At the tail of a robot truck two uprights hold the control panel, and their tops hold the outer shell. Design the upright. Datum: its fixing hole in the base plate, at the plate's top face.

- It is fixed from below by one M6 screw in that hole.
- A shell bracket rests on top at a height of 238, with one M6 screw from above.
- The panel's inner face is 12.5 behind the hole. It is held by M5 screws at heights of 60 and 200.
- Ahead, the edge of a castor's opening in the base plate is 15 from the hole. Behind, up to a height of 38, a steel rim starts at 14.
- Someone hitting a stop button pushes the panel forward with up to 300 N, near a height of 200, shared by two uprights. Sideways, the button is 50 from one upright's hole and 286 from the other's.
- The panel comes off for service now and then.
- 400 a year.

The panel needs a flat face with threads in it, so I start from flat bar, 15 x 25, with the 25 running front to back. That puts the rear face at 12.5 for the panel, 1.5 clear of the rim, and keeps the front face 2.5 short of the castor's opening. It also sets the deep side of the section against the push.

The upright nearer the button takes 300 x 286 / 336 = 255 N. At a height of 200, its foot sees 51 N m if nothing holds the top. With 15 x 25² / 6 = 1,560 mm³ that is 33 MPa, so aluminium 6061 is ample and easy to tap.

It is sawn to 238 and tapped M6, 16 deep, at both ends. Two M5 threads, 12 deep, go into the rear face at 60 and 200. They stay well clear of the end holes, which reach about 20 in with their drill points. There is nothing to bend or weld, and the length comes from one saw stop.

CAD program (CadQuery, mm):

```python
"""Rear pillar."""

import cadquery as cq

PITCH = {3: 0.5, 4: 0.7, 5: 0.8, 6: 1, 8: 1.25, 10: 1.5}
CLEARANCE = 25
SHELL_TOP = 270
FRAME_T = 5
FLOOR = CLEARANCE + FRAME_T
PILLAR_TAP = 16
REAR_PILLAR = (15, 25)
SHELL_LUG_T = 2
PILLAR_TOP = SHELL_TOP - SHELL_LUG_T
PANEL_SCREW_Z, PANEL_TAP = (90, 230), 12


def frame(at, z=(0, 0, 1)):
    """The place whose z axis is z."""
    return cq.Location(cq.Plane(origin=at, xDir=(1, 0, 0), normal=z))


def tap_holes(body, d, depth, places):
    """Blind threads, with the tap drill's hole and point beneath."""
    core = (d - PITCH[d]) / 2
    drill = depth + 3 * PITCH[d]
    hole = (
        cq.Workplane("XZ")
        .polyline(
            [
                (0, 0),
                (d / 2, 0),
                (d / 2, -depth),
                (core, -depth),
                (core, -drill),
                (0, -drill - 0.6 * core),
            ]
        )
        .close()
        .revolve(360, (0, 0, 0), (0, 1, 0))
        .val()
    )
    for place in places:
        body = body.cut(cq.Workplane(obj=hole.moved(place)))
    return body


PANEL_THREADS = [frame((0, REAR_PILLAR[1] / 2, z - FLOOR), (0, 1, 0)) for z in PANEL_SCREW_Z]

pillar = cq.Workplane("XY").box(*REAR_PILLAR, PILLAR_TOP - FLOOR, centered=(True, True, False))
pillar = tap_holes(
    pillar, 6, PILLAR_TAP, [frame((0, 0, PILLAR_TOP - FLOOR)), frame((0, 0, 0), (0, 0, -1))]
)
pillar = tap_holes(pillar, 5, PANEL_TAP, PANEL_THREADS)

result = pillar
```
